This is the upper cover of a round floor-cleaning robot. From the robot's centre at floor level (front −y, z up), it sits on six chassis columns at (±36, −92), (±97, −22) and (±56, 82), with seats at z = 46 mm and holes for 2.6 mm screws. Two rim arcs of 115 mm outer radius hang from it at radius 109.6 mm, at 20, 62, 118, 160, 200, 270 and 340°; it closes the 11 mm gaps between them, at (±110, −4) and slanted 20° rearward, down to z = 14.

A lid flush at z = 57 covers two 57 mm radii centred at (±25, 38.8), hinges at y = −26, z = 53 and must stop at 100°. Its two arms, 9 mm wide at x = ±22, pass under the deck's edge, and a keeper holds their pins, screwed on from below with 2.3 mm screws at (±34.5, −26), seats at z = 49.6. At the rear the lid's tongue, 16 mm wide at y = 101.9, catches in the rear rim's finger notch, which is 23.2 mm wide over its walls. Below the lid a dust box, 132 mm wide from y = −10 to 87, lifts out. It also takes a 55 mm disc at (0, −59.5), held from below by 2.3 mm screws at (±15, −52.5), a 22 mm button at (−46, −66) and a 3 mm lamp at (0, −26), and keeps down belt pulleys at (±73, −48), tops at z = 50.2. Volume is 200,000 a year.

One ABS injection moulding can hold all these positions together. The deck is 1.6 mm thick, and the lid's seat lies one wall lower so that the lid finishes flush.

The skirt stops at z = 45 behind the rims. Only two panels run on to z = 14, where the gaps would otherwise show the inside. Lugs at the skirt's foot take the rim screws.

The dust box opening leaves 0.6 mm round the box at its mouth, and more at the two finger scallops and the box's side loops. Beside the hinge, ribs stiffen the deck, and the wall of the lid's recess continues over the arms as a beam that stops the open lid.

A collar guides the button with 0.3 mm each side. Two sleeves end 0.4 mm above the belt pulleys, so the pulleys turn freely but can't lift out. The sprue enters in the disc's seat, where the disc hides its mark.

The part in build123d (millimetres):

```python
"""Top shell."""

from math import atan2, cos, degrees, radians, sin, tan
from build123d import *

WALL = 1.6
THIN = 1.2
DRAFT, FINE_DRAFT = 1, 0.6
LEAD_IN = 0.3
BOSS, PILOT, CLEAR = 5, 1.84, 2.6  # for tapping screws 2.3
CASE_PILOT = 2.08
RADIUS = 115
SEAM = 14
DECK = 57
CEILING = DECK - WALL
DECK_R, SHELL_R = 102.5, 106
SKIRT = 45  # lower edge of the top shell
GAP, GAP_AT, GAP_SLANT = 11, (110, -4), 20
NOTCH_WIDTH = 20
RIM_BOSS_R, FRONT_RIM_ANGLES, REAR_RIM_ANGLES = 109.6, (200, 270, 340), (20, 62, 118, 160)
CASE_SCREWS = [(side * x, y) for x, y in ((36, -92), (97, -22), (56, 82)) for side in (1, -1)]
CASE_JOINT = 46
CASE_BOSS = 5.2
LID_R = 57
LID_CENTRES = 50
LID_Y = 38.8
LID_SEAM = 0.7
SEAM_BEVEL = 0.5
HINGE_Y = -26
HINGE_Z = 53
HINGE_PIN_LENGTH = 3.5
LID_OPENS = 100
ARM_X, ARM_WIDTH = 22, 9
STOP_FACE = 0.8
KEEPER_X = 34.5
KEEPER_Z = 49.6
KEEPER_SCREWS = [(KEEPER_X, HINGE_Y), (-KEEPER_X, HINGE_Y)]
TONGUE_Y = 101.9
DISC_AT = (0, -59.5)
DISC_D = 55
DISC_SEAT, DISC_SCREWS = 53, [(15, 7), (-15, 7)]
BUTTON_AT = (-46, -66)
BUTTON_D = 22
BUTTON_SURROUND = 24
BUTTON_STOP = CEILING - 1.5
LED_AT, LED_D, LED_SURROUND = (0, -26), 3, 4.6
LED_SEAT = 52
LED_STAND = 6
BRUSH_X = 73
BRUSH_Y = -48
BRUSHES = [(BRUSH_X, BRUSH_Y), (-BRUSH_X, BRUSH_Y)]
UPPER_LAND = 8
BELT_Z = 48.5
PULLEY_WIDTH = 3.4
BOX_WIDTH, BOX_FRONT, BOX_REAR, BOX_FRONT_R, BOX_REAR_R = 132, -10, 87, 36, 46
SCALLOP_R = 12
BOX_MIDDLE = (BOX_FRONT + BOX_REAR) / 2
LOOP_WIDTH = 14
CUT = Mode.SUBTRACT


def level(z):
    return Plane.XY.offset(z)


def lean(height, angle=FINE_DRAFT):
    return height * tan(radians(angle))


def polar(r, angle):
    return r * cos(radians(angle)), r * sin(radians(angle))


def drafted(amount, angle=DRAFT, mode=Mode.ADD, sketch=None):
    """Extrudes the sketch, or the pending one, along z, so that it narrows by the draft as it goes."""
    solids = []
    for solid in extrude(sketch, amount=amount, dir=(0, 0, 1), mode=Mode.PRIVATE).solids():
        start = solid.bounding_box().min.Z if amount > 0 else solid.bounding_box().max.Z
        sides = [face for face in solid.faces() if abs(face.normal_at().Z) < 0.01]
        solids.append(solid.draft(sides, Plane((0, 0, start), z_dir=(0, 0, amount)), angle))
    add(solids, mode=mode)


def turned(*corners, mode=Mode.ADD):
    """Revolves the (r, z) corners about z, at each current location."""
    with BuildPart(mode=Mode.PRIVATE) as body:
        with BuildSketch(Plane.XZ):
            Polygon(*corners, align=None)
        revolve(axis=Axis.Z)
    add(body.part, mode=mode)


def peg(d, root, tip, mode=Mode.ADD):
    """A drafted round boss or core that is d across at its tip."""
    turned((0, root), (d / 2 + lean(abs(tip - root)), root), (d / 2, tip), (0, tip), mode=mode)


def bore(d, mouth, end, land=None):
    """A straight hole with a lead-in at its mouth; a long one is straight only over the land at its end, and drafted before."""
    way = 1 if end > mouth else -1
    r = d / 2 + (lean(abs(end - mouth) - land) if land else 0)
    waist = [(d / 2, end - way * land)] if land else []
    turned((0, mouth), (r + LEAD_IN, mouth), (r, mouth + way * LEAD_IN), *waist, (d / 2, end), (0, end), mode=CUT)


def pilot(d, mouth, end):
    """A drafted hole for a tapping screw, with a lead-in."""
    inward = LEAD_IN if end > mouth else -LEAD_IN
    turned((0, mouth), (d / 2 + LEAD_IN, mouth), (d / 2, mouth + inward), (d / 2 - lean(abs(end - mouth)), end), (0, end), mode=CUT)


def gap_outline(grow=0):
    """The two slanted gaps between the rims."""
    for side in (1, -1):
        with Locations((side * GAP_AT[0], GAP_AT[1])):
            Rectangle(30, GAP + 2 * grow, rotation=side * GAP_SLANT)


def lid_outline(grow=0):
    """The oval, running out over the deck's edge at the rear."""
    with Locations((0, LID_Y)):
        SlotCenterToCenter(LID_CENTRES, 2 * (LID_R + grow))
    x, y = polar(1.2 * RADIUS, degrees(atan2(LID_Y, LID_CENTRES / 2)))
    Polygon((0, LID_Y), (LID_CENTRES / 2, LID_Y), (x, y), (-x, y), (-LID_CENTRES / 2, LID_Y), align=None)


def box_outline(grow=0):
    with Locations((0, BOX_MIDDLE)):
        Rectangle(BOX_WIDTH + 2 * grow, BOX_REAR - BOX_FRONT + 2 * grow)
    fillet(vertices().group_by(Axis.Y)[0], BOX_FRONT_R + grow)
    fillet(vertices().group_by(Axis.Y)[-1], BOX_REAR_R + grow)


def rim_bosses(angles):
    return [Location(polar(RIM_BOSS_R, angle), angle) for angle in angles]


def side_panel_wedges(mode=Mode.ADD):
    """Wedges that hold the two panels which close the gaps between the rims."""
    with BuildSketch(level(SKIRT), mode=Mode.PRIVATE) as plan:
        gap_outline(WALL - 0.2)
    drafted(SEAM - SKIRT, DRAFT, mode, plan.sketch)


def box_opening(mode=Mode.ADD):
    with BuildSketch(level(CEILING), mode=Mode.PRIVATE) as plan:
        box_outline(0.6)
        with Locations((0, BOX_MIDDLE)):
            Rectangle(BOX_WIDTH + 6, LOOP_WIDTH + 2)
    drafted(SKIRT - CEILING, DRAFT, mode, plan.sketch)


def notch_way(mode=Mode.ADD):
    """Room in the shell for the finger notch and the lid's tongue."""
    with BuildSketch(level(SKIRT), mode=Mode.PRIVATE) as plan:
        with Locations((0, TONGUE_Y - 4)):
            Rectangle(NOTCH_WIDTH + 2 * WALL + 1, 12, align=(Align.CENTER, Align.MIN))
    drafted(CEILING - SKIRT, FINE_DRAFT, mode, plan.sketch)


def arm_ways():
    """Room for the lid's arms; the wall of the lid's recess runs on above it as a beam, which stops the open lid."""
    edge = LID_Y - LID_R - LID_SEAM
    stop = HINGE_Z + (STOP_FACE - (edge - HINGE_Y) * cos(radians(LID_OPENS))) / sin(radians(LID_OPENS))
    with BuildPart(mode=Mode.PRIVATE) as ways:
        for side in (1, -1):
            with BuildSketch(Plane.YZ.offset(side * (ARM_X - ARM_WIDTH / 2 - 0.4))):
                Polygon((edge - 3, SKIRT), (BOX_FRONT + 2, SKIRT), (BOX_FRONT + 2, CEILING), (edge, CEILING), (edge, stop), (edge - 3, stop - lean(3, LID_OPENS - 90)), align=None)
            extrude(amount=side * (ARM_WIDTH + HINGE_PIN_LENGTH + 0.8), dir=(1, 0, 0))
    return ways.part


foot_r, recess = SHELL_R + lean(DECK - SEAM) - 0.05, CEILING - WALL
scallops = [(side * BOX_WIDTH / 2, BOX_MIDDLE) for side in (1, -1)]
with BuildPart() as shell:
    # Deck, chamfer and skirt
    turned((0, DECK), (DECK_R, DECK), (SHELL_R, DECK - SHELL_R + DECK_R), (foot_r, SEAM), (0, SEAM))
    with BuildPart(mode=CUT):
        turned((0, SEAM), (RADIUS, SEAM), (RADIUS, SKIRT), (0, SKIRT))
        side_panel_wedges(CUT)
    with BuildSketch(level(SKIRT)):  # lugs for the rims
        with Locations(*rim_bosses(FRONT_RIM_ANGLES + REAR_RIM_ANGLES)), Locations((-2, 0)):
            RectangleRounded(9.6, 7, 1.5)
    extrude(amount=WALL)
    with BuildPart(mode=CUT):
        turned((0, CEILING), (DECK_R - 0.7, CEILING), (SHELL_R - WALL, CEILING - 2.6), (foot_r - WALL, SEAM), (0, SEAM))
        with BuildSketch(level(recess)):
            lid_outline(LID_SEAM + WALL)
        extrude(amount=WALL, mode=CUT)
        with BuildSketch(level(recess)):
            box_outline(0.6 + WALL - 0.2)
            with Locations(*scallops):
                Circle(SCALLOP_R + WALL - 0.2)
        drafted(SKIRT - recess, DRAFT, CUT)
        with Locations(DISC_AT):
            peg(DISC_D + 0.4 + 2 * WALL, CEILING, DISC_SEAT - WALL, CUT)

    # Recess for the lid, with a bevelled edge
    with BuildSketch(level(CEILING)):
        lid_outline(LID_SEAM)
    extrude(amount=WALL, mode=CUT)
    with BuildSketch(level(DECK)):
        with Locations((0, LID_Y)):
            SlotCenterToCenter(LID_CENTRES, 2 * (LID_R + LID_SEAM + SEAM_BEVEL))
    drafted(-2 * SEAM_BEVEL, 45, CUT)

    # A rib each side of each hinge arm, from the box's collar forward
    with BuildSketch(level(CEILING)):
        with Locations((0, BOX_FRONT - 1.2)):
            for x in (ARM_X - ARM_WIDTH / 2 - 1.2, KEEPER_X):
                with GridLocations(2 * x, 0, 2, 1):
                    Rectangle(1.1, 25, align=(Align.CENTER, Align.MAX))
    drafted(KEEPER_Z + 0.2 - CEILING, FINE_DRAFT)

    # Opening for the dust box, with two finger scallops
    box_opening(CUT)
    with Locations(*scallops):
        peg(2 * SCALLOP_R, CEILING, SKIRT + WALL, CUT)

    add(arm_ways(), mode=CUT)
    with Locations(*KEEPER_SCREWS):
        peg(BOSS, CEILING, KEEPER_Z)
        pilot(PILOT, KEEPER_Z, CEILING + 0.4)

    notch_way(CUT)

    # Seat for the disc, and holes for the button and the indicator
    with Locations(DISC_AT):
        peg(DISC_D + 0.5, DECK, DISC_SEAT, CUT)
        turned((0, DISC_SEAT), (1.9, DISC_SEAT), (1.8, DECK), (0, DECK))  # stub of the sprue
        with Locations(*DISC_SCREWS):
            bore(CLEAR, DISC_SEAT, DISC_SEAT - WALL)
            peg(BOSS, DISC_SEAT - WALL, DISC_SEAT - THIN, CUT)
    with Locations(BUTTON_AT):
        guide = BUTTON_D / 2 + 0.3
        peg(2 * (guide + THIN), CEILING, BUTTON_STOP)  # collar that guides the whole stroke
        turned((0, BUTTON_STOP), (guide, BUTTON_STOP), (guide, DECK - 0.7), (BUTTON_SURROUND / 2, DECK), (0, DECK), mode=CUT)
    with Locations(LED_AT):
        r, mouth = LED_D / 2 + 0.15, LED_SEAT + 1.4
        peg(LED_STAND, CEILING, mouth)  # a funnel that finds the indicator as the top is lowered
        turned((0, mouth), (r + 0.7, mouth), (r, mouth + 1.2), (r, DECK - 0.65), (LED_SURROUND / 2, DECK), (0, DECK), mode=CUT)

    # Sleeves that keep the brush pulleys down while a brush is changed
    with Locations(*BRUSHES):
        tip = BELT_Z + PULLEY_WIDTH / 2 + 0.4
        peg(UPPER_LAND, CEILING, tip)
        peg(UPPER_LAND - 2, tip, CEILING, CUT)

    # Bosses for the case screws and holes for the rims' screws
    for places, roof in ((CASE_SCREWS[:4], CEILING), (CASE_SCREWS[4:], recess)):
        with Locations(*places):
            peg(CASE_BOSS, roof, CASE_JOINT)
            pilot(CASE_PILOT, CASE_JOINT, roof + 0.4)
    with Locations(*rim_bosses(FRONT_RIM_ANGLES + REAR_RIM_ANGLES)):
        bore(CLEAR, SKIRT, SKIRT + WALL)

result = shell.part
```
